Two forks of a pallet handler hang from one horizontal pin and slide along it, each on two bronze bushes of 40 mm nominal bore and 50 mm length whose outer ends are 310 mm apart. From the middle of the handler, the pin passes a 20 mm upright there and 20 mm end plates whose inner faces are 630 mm to each side, all with 40.3 mm holes, and an end washer with an M12 screw closes each outer face. Each fork loads the pin with about 8.5 kN while it is moved many times a shift in a dusty hall; 150 pins a year.

With bushes sliding over nearly its whole length, the pin needs one hard, smooth diameter and no steps. I saw it from hardened shaft steel, grind it centreless and hard chrome it against dust and rust.

It is ground to 39.9 mm, which leaves room for the chrome and for running play in the bushes. It also passes the 40.3 mm holes of all three plates.

The worst place for a fork is 65 mm off the middle of the 620 mm free span. Its two bushes, centred 260 mm apart, press with 4.25 kN each, and one then stands 245 mm from a support that takes 3.36 kN. That is 0.82 kNm, or 132 MPa in a 39.9 mm bar.

The length is 1,300 mm, flush with the outer faces of the end plates. Each end is tapped M12, 26 mm deep, for the washer's screw. Each end also has a chamfer of 1 mm at 45 degrees, cut before the pin is chromed: chrome builds up on a sharp edge, which would score the bronze bushes as the pin is pushed through them.

The model, in CadQuery:

```python
"""Fork pin."""

import math
import cadquery as cq

PITCH = {3: 0.5, 4: 0.7, 5: 0.8, 6: 1, 8: 1.25, 10: 1.5, 12: 1.75, 16: 2, 20: 2.5, 24: 3}
PLATE = 20
HANDLER_HALF = 630
PIN_D = 40
PIN_PLAY = 0.1  # ground off the fork pin, which is 40 e7 over its chrome


def tap(z, m, depth):
    """Blind tapped hole, sunk down from z, drilled three pitches deeper than the thread."""
    pitch = PITCH[m]
    core = math.ceil(round((m - pitch) * 10, 3)) / 10
    drilled = depth + 3 * pitch
    return (
        cq.Workplane("XZ", origin=(0, 0, z))
        .polyline([
            (0, 0),
            (m / 2, 0),
            (m / 2, -depth),
            (core / 2, -depth),
            (core / 2, -drilled),
            (0, -drilled - 0.3 * core),
        ])
        .close()
        .revolve(360, (0, 0), (0, 1))
    )


half = HANDLER_HALF + PLATE
hole = tap(half, 12, 26)

result = (
    cq.Workplane("XY")
    .circle((PIN_D - PIN_PLAY) / 2)
    .extrude(half, both=True)
    .faces("<Z or >Z")
    .edges()
    .chamfer(1)  # cut before chroming; leads the pin into its bushes
    .cut(hole)
    .cut(hole.mirror("XY"))
)
```
